A steel knee joint on an artificial leg has a narrow nose with an adjusting screw in it, and needs a smooth, removable cover there. Measured from the upper front pivot, x forward and z up, the nose is 22 mm wide, its front face is at x = 17.5 down to z = -11 and its underside at z = -36. From z = -21 down it is set back to x = 10, and there the adjusting screw, 10 mm across, stands out to x = 11.4 at z = -29. An M4 thread opens in the front face at z = -4. The full-width body, 30 mm, begins on a 10 mm radius round the pivot and, from (6, -8), on a straight edge that runs back and down at 37°, and moving links pass 15.5 mm either side of the middle. A lower eye of 9 mm radius sits at (17, -50). Behind x = 10, a moving link 15 mm wide needs the space under the nose. Above, a tilting adapter comes down to z = 9.6, or to z = 8.7 when it is tilted 7° forward and 7° sideways at once. A foam cover allows up to x = 28. Loads are knocks only, with sweat; 300 a year.

At 300 a year a shell with this much shape is best printed in PA12 powder: no mould, tough under knocks, and indifferent to sweat. Tumbling smooths it.

The cap is 30 mm wide, flush with the body and 0.5 mm clear of the links. Its room is 22.6 mm wide, so it slips over the nose with 0.3 mm a side and has side walls of 3.7 mm. The front wall is 4 mm, which takes the countersunk head of one M4 screw; removing that screw uncovers the adjuster.

The lower front corner is rounded to 16 mm, which keeps it about 4 mm from the lower eye. Outer edges are rounded by 6 mm so that they don't cut the foam. The floor is cut away behind x = 10, across the whole room, for the moving link. What is left of it is the rounded corner, 2.2 mm thick at its thinnest and 1.6 mm along its rounded side edges, still over the 1 mm or so that powder printing needs. The cap follows the full-width body's 10 mm radius and straight edge with a 0.4 mm gap.

It stops at z = 8, which leaves 0.7 mm under the adapter tilted fully forward and sideways at once. A top at z = 9 would clear the adapter tilted one way, but tilted both ways the adapter would press 0.3 mm into the cap's top corners.

The part in build123d (millimetres):

```python
"""Knee cap. Covers the nose of the knee joint, and with it the adjusting screw."""

import math
from build123d import *

PRINT_PLAY = 0.3
PAST = 50  # reaches past any piece of the knee
SUNK_HEAD = 2.24  # a countersunk head, in screw diameters
UF = (0, 0)  # upper front
BODY_W = 30
HUB_R = 10  # round the front pivot
NOSE_W = 22
NOSE_X = 17.5
NOSE_BOTTOM = -36
CHEEK = (-9, -25)
CHEEK_R = 4
CAP_TOP = 8  # clear of the adapter tilted forward and sideways at once
CAP_FRONT = 21.5
CAP_BOTTOM = -39
CAP_R = 16
CAP_EDGE = 6
CAP_GAP = 0.4
CAP_CORNER = 5
CAP_ROOM_R = 10.5
CAP_FLOOR_X = 10  # clear of the moving link under the nose
CAP_CLEAR = 4.5
CAP_SCREW = 4
CAP_SCREW_Z = -4
CAP_SCREW_LENGTH = 10


def round_discs(*discs):
    """A face whose edge runs anticlockwise round discs (x, y, radius). A negative radius is a hollow, 0 a corner."""
    spans = []
    for (ax, ay, ar), (bx, by, br) in zip(discs, discs[1:] + discs[:1]):
        way = math.atan2(by - ay, bx - ax) - math.acos((ar - br) / math.hypot(bx - ax, by - ay))
        out = Vector(math.cos(way), math.sin(way))
        spans.append((Vector(ax, ay) + out * ar, Vector(bx, by) + out * br))
    edges = []
    for (a, b), (c, _) in zip(spans, spans[1:] + spans[:1]):
        edges.append(Edge.make_line(a, b))
        if (c - b).length > 1e-6:
            edges.append(Edge.make_tangent_arc(b, b - a, c))
    return Face(Wire(edges))


inside, nose = NOSE_BOTTOM - CAP_GAP, (CAP_FRONT - CAP_R, CAP_BOTTOM + CAP_R, CAP_R)
side = round_discs(
    (CAP_FRONT + 1 - CAP_CORNER, CAP_TOP - CAP_CORNER, CAP_CORNER), (HUB_R + CAP_GAP, CAP_TOP, 0), (*UF, -HUB_R - CAP_GAP), (*CHEEK, CHEEK_R),
    (CHEEK[0] - CHEEK_R + CAP_CORNER, CAP_BOTTOM - 1 + CAP_CORNER, CAP_CORNER), (CAP_FRONT + 1, CAP_BOTTOM - 1, 0),
)
room = round_discs((NOSE_X, PAST, 0), (-PAST, PAST, 0), (-PAST, inside, 0), (NOSE_X - CAP_ROOM_R, inside + CAP_ROOM_R, CAP_ROOM_R))
with BuildPart() as cap:
    extrude(Plane.XZ * round_discs((CAP_FRONT, PAST, 0), (-PAST, PAST, 0), (-PAST, CAP_BOTTOM, 0), nose), BODY_W / 2, both=True)
    fillet([edge for face in cap.faces().filter_by(Axis.Y) for edge in face.edges() if edge.center().X > 1 - PAST and edge.center().Z < PAST - 1], CAP_EDGE)
    extrude(Plane.XZ * side, BODY_W, both=True, mode=Mode.INTERSECT)
    extrude(Plane.XZ * room, NOSE_W / 2 + PRINT_PLAY, both=True, mode=Mode.SUBTRACT)
    with Locations((CAP_FLOOR_X, 0, CAP_BOTTOM)):
        Box(PAST, NOSE_W + 2 * PRINT_PLAY, CAP_R, align=(Align.MAX, Align.CENTER, Align.CENTER), mode=Mode.SUBTRACT)
    with Locations(Pos(CAP_FRONT, 0, CAP_SCREW_Z) * Rot(0, 90, 0)):
        CounterSinkHole(CAP_CLEAR / 2, SUNK_HEAD * CAP_SCREW / 2, CAP_SCREW_LENGTH, 90)

result = cap.part
```
